Two upright rails carry a tall screen on a guide robot, and this part must keep them square at the rear. Their inner faces stand 194 mm apart. Measured from the floor plate and from the drive axle, each rail has two holes for M5 screws at x -309, at heights 108 and 198; the screws come from outside through 3 mm of steel. A visitor pushes the screen's post sideways with 100 N at height 1473. That brings 100 N sideways at the rails' top, at height 220, where a top plate lies, and a tipping moment of 125 N m through the post's foot, which is screwed to both rails. A battery tray below reaches height 85. The battery comes out backward through this place, so the part must be quick to remove and refit. Annual need: 300, used indoors.

Racking is the load: 100 x 220 / 194 = 113 N up on one side and down on the other. A plate between the rails carries that in its own plane, and side flanges bring it to the screws. That makes a channel: S235, 4 mm, laser-cut and folded twice.

The post's tipping adds 100 x 1253 / 194 = 646 N up and down, which the rails mostly take straight to the floor plate. Even if all 759 N went through the plate, the strips over and under its window, each 32 mm high, would see only 380 x 50 / (4 x 32² / 6) = 28 N/mm² in bending, against a yield of 235.

It is 193.6 mm wide, 0.2 mm short of each rail, so it slips in after coating and the screws draw the rails onto it. At 124 mm high it spans heights 93 to 217, clear of tray and top plate.

The flanges are 36 mm deep and point backward. They hold four M5 threads, five turns each in 4 mm, so no loose nut can fall into the chassis and four screws free the part. The web has a 100 x 60 mm window with rounded corners.

The model, in FreeCAD:

```python
"""Bulkhead. A channel between the rails, which keeps them square under the post. Four screws free it for a change of battery.

x counts from the drive axle, and the rear lies toward -x. The part is drawn with z = 0 at its lower edge, which stands 93 above the floor plate.
BULKHEAD_Z and the z of BULKHEAD_SCREWS count from the ground, 27 below the floor plate's top."""

import FreeCAD as App
import Part
from FreeCAD import Vector

RAIL_Y = 97
BULKHEAD_X, BULKHEAD_Z, BULKHEAD_H, BULKHEAD_T, BULKHEAD_PLAY, BULKHEAD_FLANGE, BULKHEAD_WINDOW = -285, 120, 124, 4, 0.2, 36, (100, 60)
BULKHEAD_SCREWS = [(BULKHEAD_X - 24, z) for z in (135, 225)]  # x, z
UP = Vector(0, 0, 1)
FORE = Vector(1, 0, 0)
LEFT = Vector(0, 1, 0)


def block(length, half, radius):
    """A block that runs forward from the tail, with its two upright front edges rounded."""
    box = Part.makeBox(length, 2 * half, BULKHEAD_H, Vector(tail, -half, 0))
    edges = [e for e in box.Edges if e.BoundBox.ZLength > 1 and e.CenterOfMass.x > tail + length / 2]
    return box.makeFillet(radius, edges)


half, tail = RAIL_Y - BULKHEAD_PLAY, BULKHEAD_X - BULKHEAD_FLANGE
outside = block(BULKHEAD_FLANGE, half, 2 * BULKHEAD_T)
inside = block(BULKHEAD_FLANGE - BULKHEAD_T, half - BULKHEAD_T, BULKHEAD_T)
bulkhead = outside.cut(inside)

width, height = BULKHEAD_WINDOW
window = Part.makeBox(3 * BULKHEAD_T, width, height, Vector(BULKHEAD_X - 2 * BULKHEAD_T, -width / 2, (BULKHEAD_H - height) / 2))
window = window.makeFillet(20, [e for e in window.Edges if e.BoundBox.XLength > 1])
bulkhead = bulkhead.cut(window)

for x, z in BULKHEAD_SCREWS:
    bulkhead = bulkhead.cut(Part.makeCylinder(5 / 2, 2 * RAIL_Y, Vector(x, -RAIL_Y, z - BULKHEAD_Z), LEFT))

result = bulkhead
Part.show(result)
```
